Between the middle and top decks of a small quadcopter, posts keep the decks apart and anchor the arm screws.

- The decks' facing surfaces are 18 mm apart.
- An M3 screw enters from below and reaches 6 mm into the post. It also clamps an arm root, and full motor thrust adds about 90 N of pull.
- A second M3 screw enters from above and reaches 5 mm in.
- The top deck carries 80 N of battery and payload, shared by eight posts.
- Motor leads pass close by, so the post must stay within a 6 mm circle and have no sharp edges.
- Each craft uses four, which makes 40,000 a year. Every gram counts.

Both loads run along the axis, so a plain round post does the job. It is 5 mm 6061 aluminium bar, faced to 18 mm, drilled and tapped on a lathe, then anodised black. Around the M3 thread 12.6 mm² of metal remains, and 90 N puts only 7 MPa in it. Steel would weigh three times as much for no gain.

A 2.5 mm hole runs right through. Each end is threaded 7.5 mm deep, more than either screw's reach, so the screws clamp the decks before they run out of thread. That leaves 3 mm unthreaded in the middle. Both ends are alike, so the post cannot go in upside down. Edges are broken by 0.2 mm, which protects the leads and keeps most of the end face for bearing on the deck.

The part in CadQuery (millimetres):

```python
"""Short standoff."""

import cadquery as cq

M3 = 3
M3_CORE = 2.5
ARM_T = 5
CLAMP_T = 2
POST_D, POST_EDGE, POST_THREAD, LONG_POST = 5, 0.2, 7.5, 25
SHORT_POST = LONG_POST - ARM_T - CLAMP_T
length = SHORT_POST

post = (
    cq.Workplane("XY")
    .circle(POST_D / 2)
    .extrude(length)
    .edges("%CIRCLE")
    .chamfer(POST_EDGE)
    .faces(">Z")
    .workplane()
    .hole(M3_CORE)
    .faces("<Z")
    .workplane()
    .hole(M3, POST_THREAD)
    .faces(">Z")
    .workplane()
    .hole(M3, POST_THREAD)
)

result = post
```
